- Job: the right-hand crank of a motor-driven leg trainer.
- Datum: the shaft's axis and the crank's inner face.
- Shaft: a 12.96 mm square, 12.1 long from the datum. The crank must not rock on it as the torque reverses. An end screw only keeps it from coming off.
- Pedal: a 9/16-20 right-hand spindle, screwed in 11.5 deep from outside, at 90 radius. A second place at 70 gives a shorter stroke.
- Load: 310 N on the foot plate with the pedal at 90 and 374 N at 70, 109.5 outside the crank's middle, and up to 20 N m on the shaft.
- Room: the drive's cover screws end 2 mm inside the datum.
- 150 a year.

A plain square hole would work loose as the torque reverses, so the crank is made to clamp. It is slit 1.5 wide from its tail into a corner of the 13 mm square, and an M6 pinch screw across the slit shuts it. The square stands on its corner so that the slit meets one. The near jaw is drilled clear, and the far one is tapped.

The blank is laser-cut from 12 mm S355, as thick as square and spindle thread need, then tapped, broached, slit and zinc-plated. The jaws are 36 wide, and the arm narrows to about 28.

With the pedal at 90, 310 N along the crank, 109.5 mm outside it, bends it with 34 N m. Beside the 70 mm thread about 14 mm of width is left, so the stress is near 100 N/mm². Between the two threads 5.7 mm remains.

The part in FreeCAD (millimetres):

```python
"""Crank."""

import math
import FreeCAD as App
import Part
from FreeCAD import Vector


def sin(angle):
    return math.sin(math.radians(angle))


def cos(angle):
    return math.cos(math.radians(angle))


def polar(radius, angle, centre=(0, 0)):
    return centre[0] + radius * cos(angle), centre[1] + radius * sin(angle)


def ring_of(radius, count, start=0, centre=(0, 0)):
    return [polar(radius, start + 360 * k / count, centre) for k in range(count)]


PEDAL_THREAD = 14.29  # 9/16-20, the bicycle pedal thread
CLEAR = {3: 3.4, 4: 4.5, 5: 5.5, 6: 6.6, 8: 9, 10: 11}
CRANK_T = 12
CRANK_RADII = (90, 70)
SQUARE = 13
JAW_HALF, JAW_ENDS, SLIT, PINCH_X = 18, (-22, 12), 1.5, -15.5  # a screw across the slit shuts the crank on its square


def outline(circles):
    """A face whose edge runs anticlockwise round circles (x, y, radius); a negative radius is a hollow corner, 0 a sharp one."""
    runs = []
    for (ax, ay, ar), (bx, by, br) in zip(circles, circles[1:] + circles[:1]):
        out = math.degrees(math.atan2(by - ay, bx - ax) - math.acos((ar - br) / math.hypot(bx - ax, by - ay)))
        runs.append((polar(ar, out, (ax, ay)), polar(br, out, (bx, by)), out))
    edges = []
    for (x, y, r), before, after in zip(circles, runs[-1:] + runs, runs):
        if r:
            sweep = (after[2] - before[2]) % 360 if r > 0 else -((before[2] - after[2]) % 360)
            middle = polar(r, before[2] + sweep / 2, (x, y))
            edges.append(Part.Arc(Vector(*before[1], 0), Vector(*middle, 0), Vector(*after[0], 0)).toShape())
        edges.append(Part.LineSegment(Vector(*after[0], 0), Vector(*after[1], 0)).toShape())
    return Part.Face(Part.Wire(edges))


SQUARE_CORNERS = ring_of(SQUARE / 2 / cos(45), 4)


def crank_blank():
    (tail, nose), y = JAW_ENDS, JAW_HALF - 4
    blank = outline([(CRANK_RADII[0], 0, 14), (nose + 10, 21, -6), (nose - 4, y, 4), (tail + 1, JAW_HALF - 1, 1), (tail + 1, 1 - JAW_HALF, 1), (nose - 4, -y, 4), (nose + 10, -21, -6)]).extrude(Vector(0, 0, CRANK_T))
    for r in CRANK_RADII:
        blank = blank.cut(Part.makeCylinder(PEDAL_THREAD / 2, CRANK_T, Vector(r, 0, 0)))
    return blank


PINCH_SEAT = Vector(PINCH_X, JAW_HALF, CRANK_T / 2)

crank = crank_blank()
corners = [Vector(x, y, 0) for x, y in SQUARE_CORNERS]
square = Part.Face(Part.makePolygon(corners + corners[:1])).extrude(Vector(0, 0, CRANK_T))
slit = Part.makeBox(-JAW_ENDS[0], SLIT, CRANK_T, Vector(JAW_ENDS[0], -SLIT / 2, 0))
crank = crank.cut(square).cut(slit)
crank = crank.cut(Part.makeCylinder(6 / 2, 2 * JAW_HALF, PINCH_SEAT, Vector(0, -1, 0)))
crank = crank.cut(Part.makeCylinder(CLEAR[6] / 2, JAW_HALF, PINCH_SEAT, Vector(0, -1, 0)))

result = crank
Part.show(result)
```
